This piece joins a robot's forearm to its root, bridging 47 mm along the forearm's axis, with a cable bundle bowing loosely inside. The root behind it has an 88 mm recess 4 mm deep, M5 threads 49.5 mm to each side and 17 mm above and below the axis, and a 4 mm diamond pin, relieved toward the axis, 50 mm to the left that stands out 5 mm; the forearm ahead is 88 mm wide and 102 mm high (116 mm wide over the covers screwed to its flanks, whose ends stand 0.4 to 0.7 mm off this piece), with a 56 mm spigot 3 mm long, four M5 threads on a 68 mm circle at 45 degrees, and a like pin 34 mm above the axis. Bending stays under 107 N m and twist under 44 N m, the forearm must come off without reaching inside the root, water must stay out, and the yearly need is 1,500.

The order of the screws gives the shape. The forearm can only be screwed from behind, so the spacer has an 8 mm front wall with four clearance holes, reached while it is still on the bench. The root is then reached from the front, with the forearm's covers off, by four long holes that run beside the forearm. Their 9.5 mm counterbores start 44.75 mm from the axis and just clear the forearm's flank at 44. They are 6 mm deep, so M5 heads sink in.

At 107 N m, levering about the lower edge 51 mm under the axis, the upper two long screws carry 107 / (2 · 0.068) = 0.8 kN each, which M5 holds easily.

It is an A356 gravity die casting with walls of 4 to 5.5 mm, hollow for the cables. The hollow is wider than both its mouths, so a sand core forms it. A spigot 3 mm long centres it in the root, and a 56 mm bore takes the forearm's. Both pin holes are blind, so no water passes them. Neither joint has a gasket: liquid sealant goes on both faces in an unbroken ring, inside the long screws at the root and outside the short ones at the forearm.

CAD program (build123d, mm):

```python
"""Forearm spacer. Gives the long reach. The forearm is screwed to it from behind, and both come off the root together.

The forearm's axis is x = z = 0. The face on the root lies at y = -124 and the face on the forearm at y = -171; +x is left and +z is up.
"""

import math
from functools import cache
from build123d import *

WALL = 5
STOCK = 1.5
DRAFT = math.tan(math.radians(1.5))
LEAD_IN = 0.5
PLAY = 0.02
CLEAR = {3: 3.4, 4: 4.5, 5: 5.5, 6: 6.6, 10: 11}
O = "centre"  # in an outline: (u, v, r) is a rounded corner, (u, v, r, O) a circle that the outline is drawn round


def circle_of(count, d, start=0):
    """Places evenly spaced on a bolt circle."""
    return [(d / 2 * math.cos(math.radians(start + 360 * k / count)), d / 2 * math.sin(math.radians(start + 360 * k / count))) for k in range(count)]


def corners_of(u, v, at=(0, 0)):
    return [(at[0] + a * u, at[1] + b * v) for a, b in ((1, 1), (-1, 1), (-1, -1), (1, -1))]


DOWEL_IN = {4: 5, 5: 8}
ROOT_STEP = -124
ROOT_END = -171
FORE_H = 51
CROWN_X = 57.8
CROWN_R = 165
ROOT_PILOT = 88
ROOT_SCREWS = corners_of(49.5, 17)
ROOT_SINK = 6
SPACER_PILOT, SPACER_SCREWS, SPACER_WALL, SPIGOT_H = 56, circle_of(4, 68, 45), 8, 3
ROOT_DOWEL = (50, 0)
SPACER_DOWEL = (0, 34)
PIN_BOSS = 9


def rounds(points, grow=0, least=1.5):
    """The arcs of a counter-clockwise outline, moved out by grow: centre, radius (negative in a hollow corner), and the normals before and after."""
    centres, sizes = [Vector(p[0], p[1]) for p in points], [p[2] if len(p) > 3 else 0 for p in points]
    sides = []
    for k, (a, r) in enumerate(zip(centres, sizes)):
        run = centres[(k + 1) % len(points)] - a
        lean, way = (r - sizes[(k + 1) % len(points)]) / run.length, run.normalized()
        normal = way * lean + Vector(way.Y, -way.X) * math.sqrt(1 - lean * lean)
        sides.append((normal, normal.dot(a) + r + grow))
    arcs = []
    for k, p in enumerate(points):
        (m, a), (n, b) = sides[k - 1], sides[k]
        turn = m.cross(n).Z
        if len(p) > 3:
            arcs.append((centres[k], p[2] + grow, m, n))
            continue
        r = max(p[2] + grow, least) if turn > 0 else min(grow - p[2], -least)
        arcs.append((Vector((a - r) * n.Y - (b - r) * m.Y, (b - r) * m.X - (a - r) * n.X) / turn, r, m, n))
    return arcs


def outline(points, grow=0, least=1.5):
    """A face bounded by straights and tangent arcs."""
    arcs, edges = rounds(points, grow, least), []
    for (c, r, m, n), (c2, r2, _, _) in zip(arcs, arcs[1:] + arcs[:1]):
        edges.append(Edge.make_tangent_arc(c + m * r, Vector(-m.Y, m.X), c + n * r))
        edges.append(Edge.make_line(c + n * r, c2 + n * r2))
    return Face(Wire(edges))


def prism(plane, points, start, end, grow=0):
    return Solid.extrude(plane.offset(start) * outline(points, grow), plane.z_dir * (end - start))


def drafted(plane, points, *levels, least=1.5):
    """A solid through one outline at several (height, grow): walls with draft."""
    return Solid.make_loft([(plane.offset(h) * outline(points, grow, least)).outer_wire() for h, grow in levels], ruled=True)


def turned(*profile, plane=Plane.XY):
    """A solid of revolution about the plane's normal, from points (radius, height)."""
    return plane * Solid.revolve(Face(Wire.make_polygon([(r, 0, z) for r, z in profile])), 360, Axis.Z)


def disc(d, start, end, plane=Plane.XY):
    return Solid.make_cylinder(d / 2, end - start, plane.offset(start))


def block(x0, x1, y0, y1, z0, z1):
    return Solid.make_box(x1 - x0, y1 - y0, z1 - z0, Plane((x0, y0, z0)))


def sink(tool, plane, places):
    add([plane * Pos(u, v) * tool for u, v in places], mode=Mode.SUBTRACT)


def bore(plane, d, depth, places=((0, 0),), lead=LEAD_IN, above=4):
    """A flat-floored seat with a lead-in at its mouth; the cutter clears what stands above it."""
    mouth = [(d / 2, -lead), (d / 2 + lead, 0), (d / 2 + lead, above)] if lead else [(d / 2, above)]
    sink(turned((0, -depth), (d / 2, -depth), *mouth, (0, above)), plane, places)


def drill(plane, d, depth, places):
    sink(disc(d, -depth, 2), plane, places)


def reaming_drill(d):
    return round(d - (0.5 if d > 13 else 0.2), 1)


def ream(plane, d, depth, places):
    """Blind holes for pins; the drill goes deeper and ends in its point."""
    core = reaming_drill(d) / 2
    sink(turned((0, -depth - 1 - core * 0.36), (core, -depth - 1), (core, -depth), (d / 2, -depth), (d / 2, 1), (0, 1)), plane, places)


def front(y, x=0, z=0):
    """A face that looks to -y; its u and v are x and z."""
    return Plane((x, y, z), x_dir=(1, 0, 0), z_dir=(0, -1, 0))


def rear(y, x=0, z=0):
    """A face that looks to +y; its u and v are -x and z."""
    return Plane((x, y, z), x_dir=(-1, 0, 0), z_dir=(0, 1, 0))


def crowned(half_h=FORE_H, crown=CROWN_X):
    """Section of the forearm over its covers: flat above and below, with crowned flanks."""
    edge = crown - half_h ** 2 / (2 * CROWN_R)
    apex = edge + half_h ** 2 / CROWN_R * 0.54
    return [(edge, -half_h, 5), (apex, 0, CROWN_R * 0.9), (edge, half_h, 5), (-edge, half_h, 5), (-apex, 0, CROWN_R * 0.9), (-edge, -half_h, 5)]


ROOT_SECTION = crowned(FORE_H, CROWN_X + 1.5)


def root_bosses(start, end, places=ROOT_SCREWS):
    """They carry the long screws or the pin, and run out into the flanks."""
    return [prism(Plane.XZ, [(u, v, 6, O), (math.copysign(CROWN_X + 4, u), v, 8, O)], start, end) for u, v in places]


def spigot_face(y, d):
    """What is milled off a rear face, which leaves a spigot with its lead-in."""
    r = d / 2 - PLAY
    return block(-70, 70, y, 0, -70, 70).cut(turned((0, -1), (r, -1), (r, SPIGOT_H - LEAD_IN), (r - LEAD_IN, SPIGOT_H), (0, SPIGOT_H), plane=rear(y)))


@cache
def spacer_outside():
    """As cast: parted at its rear face, and drawn along the forearm's axis."""
    long = ROOT_STEP - ROOT_END + STOCK
    with BuildPart() as spacer:
        add(drafted(Plane.XZ, ROOT_SECTION, (-ROOT_STEP - STOCK, 1), (-ROOT_END + STOCK, 1 - long * DRAFT)))
        add(turned((0, -1), (ROOT_PILOT / 2 + STOCK + 0.2, -1), (ROOT_PILOT / 2 + STOCK, SPIGOT_H), (0, SPIGOT_H), plane=rear(ROOT_STEP + STOCK)))
    return spacer.part


@cache
def spacer_room():
    wall = -ROOT_END - SPACER_WALL - STOCK
    with BuildPart() as room:
        add(prism(Plane.XZ, ROOT_SECTION, -ROOT_STEP + WALL, wall, -WALL + 0.5))
        add(root_bosses(-ROOT_STEP, -ROOT_END) + root_bosses(-ROOT_STEP, PIN_BOSS - ROOT_STEP, [ROOT_DOWEL]), mode=Mode.SUBTRACT)
        add([disc(ROOT_PILOT - 8, -ROOT_STEP - 20, wall, Plane.XZ), disc(SPACER_PILOT - 2 * STOCK, wall, -ROOT_END + 20, Plane.XZ)])
    return room.part


face, wall = front(ROOT_END), rear(ROOT_END + SPACER_WALL)
with BuildPart() as spacer:
    add(spacer_outside())
    add([spacer_room(), spigot_face(ROOT_STEP, ROOT_PILOT)], mode=Mode.SUBTRACT)
    split(bisect_by=face, keep=Keep.BOTTOM)
    bore(wall.offset(STOCK), ROOT_PILOT - 10, STOCK, lead=0)
    drill(wall, CLEAR[5], SPACER_WALL, SPACER_SCREWS)
    bore(face, SPACER_PILOT, SPACER_WALL)
    bore(face, 9.5, ROOT_SINK, ROOT_SCREWS, lead=0)
    drill(face, CLEAR[5], ROOT_STEP - ROOT_END, ROOT_SCREWS)
    for side in (rear(ROOT_STEP, *ROOT_DOWEL), front(ROOT_END, *SPACER_DOWEL)):
        ream(side, 4, DOWEL_IN[4] + 0.3, [(0, 0)])

result = spacer.part
```
